A small robot mop has a water tank and mist cap sunk in its top. This lid hides them and is opened at every fill, by fingernail. Datum: the robot's upright axis, z = 0 on the deck the lid stands on, +y toward the tank.

- Opening in the surrounding panel: x ±37, front edge at y = -7 with 22 mm corners. Panel 1.5 mm high. Behind, the rim's wall at radius 98, with a finger scoop at x = 0.
- Mist cap, 26 mm across at (0, 67), stands through the lid to z = 5.5.
- Tank top at z = -3.3. The lid must keep the tank down.
- Lifting fin on the tank at x = -20, y 45 to 59, up to z = 2.5. Leads up to z = 2.6.
- Deck slots for fastening at y = 62, 8.8 mm long, |x| from 33.4 to 36.35. Each has a ledge on its outer side, with its underside at z = -9.
- 100,000 a year, from a mould without side cores.

The lid is a shallow ABS moulding, 72 x 102.5 mm, which leaves 1 mm to the panel and 1.5 mm to the rim. Its top is 1.5 mm thick with the ceiling at z = 3, just over the leads and the fin. A 26.8 mm hole clears the cap by 0.4 mm all round.

Two ribs at x = ±20 reach down to 0.05 mm above the tank, so it cannot rise.

Two tabs, 8 mm wide and 1.4 mm thick, drop into the deck slots. Their barbs catch under the ledges and have a 45° upper face, so a pull frees them. To pass the deck a tab bends by 0.6 mm, which over 9.5 mm of length strains the ABS by 1.5 × 1.4 × 0.6 / 9.5² = 1.4%. The tabs hang at the lid's very edge, where the upper mould half reaches the barbs from above and no slide is needed. A notch in the back edge, 16 mm wide and 1.8 mm high, takes the fingernail.

CAD program (CadQuery, mm):

```python
"""Tank cover, drawn at its height above the floor: the brief's z = 0 is at DECK_Z here."""

from math import atan2, degrees
import cadquery as cq

THIN = 1.6
RIB_DRAFT = 0.6
SHUT_OFF = 3.5  # draft of openings where steel shuts on steel
DECK_Z = 59.5
TAB_WIDE = 8
TAB_THICK = 1.4
CATCH_Z = 50.5
COVER_HALF = 36
COVER_FRONT = -6
COVER_CORNER = 21
COVER_BACK_R = 96.5
COVER_Z = 64
BEVEL_Z = 60.8
BEVEL_WIDE = 4.6
CAP_Y = 67
CAP_D = 26
COVER_TAB_Y = 62
TANK_Z = 54.6
TANK_TOP = TANK_Z + THIN


def drafted(length, width, wide_z, narrow_z, angle):
    """A centred rectangle at wide_z, drawn up or down to narrow_z with draft."""
    solid = cq.Workplane("XY").rect(length, width).extrude(abs(narrow_z - wide_z), taper=angle)
    if narrow_z < wide_z:
        solid = solid.mirror("XY")
    return solid.translate((0, 0, wide_z))


def snap_tab():
    """A tab that hangs from the deck's level with its barb toward +x; its ramp lets it be pulled out again."""
    foot = CATCH_Z - 3
    profile = [
        (-TAB_THICK, DECK_Z),
        (0, DECK_Z),
        (0.1, CATCH_Z + 0.35),
        (0.95, CATCH_Z - 0.5),
        (0.9, CATCH_Z - 1),
        (0, foot),
        (0.15 - TAB_THICK, foot),
    ]
    return (
        cq.Workplane("XZ")
        .polyline(profile)
        .close()
        .extrude(TAB_WIDE, both=True)
        .intersect(drafted(6, TAB_WIDE, DECK_Z, foot, SHUT_OFF))
    )


def cover_outline(inset):
    return (
        cq.Sketch()
        .rect(2 * (COVER_HALF - inset), 150 - COVER_FRONT - 2 * inset)
        .vertices()
        .fillet(COVER_CORNER - inset)
    )


def cover_shape(inset, knee_z, top_z):
    back = COVER_BACK_R - inset
    middle = (COVER_FRONT + 150) / 2
    outline = cover_outline(inset)
    bevel = (
        cq.Workplane("XY", origin=(0, middle, knee_z))
        .placeSketch(outline)
        .extrude(top_z - knee_z, taper=degrees(atan2(BEVEL_WIDE, COVER_Z - BEVEL_Z)))
    )
    disc = (
        cq.Workplane("XZ")
        .polyline([(0, DECK_Z), (back, DECK_Z), (back - 0.1, top_z - 0.6), (back - 0.7, top_z), (0, top_z)])
        .close()
        .revolve(360, (0, 0, 0), (0, 1, 0))
    )
    return (
        cq.Workplane("XY", origin=(0, middle, DECK_Z))
        .placeSketch(outline)
        .extrude(knee_z - DECK_Z)
        .union(bevel)
        .intersect(disc)
    )


def nail_notch():
    return drafted(16, 6, DECK_Z, DECK_Z + 1.8, SHUT_OFF).translate((0, COVER_BACK_R - 1, 0))


cover = cover_shape(0, BEVEL_Z, COVER_Z).cut(cover_shape(TAB_THICK, BEVEL_Z - 0.9, COVER_Z - 1.5))
cap_hole = cq.Workplane("XY", origin=(0, CAP_Y, COVER_Z - 2)).circle(CAP_D / 2 + 0.4).extrude(2)
cover = cover.cut(cap_hole)

# nail notch, snap tabs and the ribs that hold the tank down
cover = cover.cut(nail_notch())
tab = snap_tab().translate((COVER_HALF, 0, 0))
for angle in (0, 180):
    cover = cover.union(tab.rotate((0, 0, 0), (0, 0, 1), angle).translate((0, COVER_TAB_Y, 0)))
rib = drafted(1.1, 12, COVER_Z - 1.5, TANK_TOP + 0.05, RIB_DRAFT)
for x in (-20, 20):
    cover = cover.union(rib.translate((x, CAP_Y, 0)))

result = cover
```
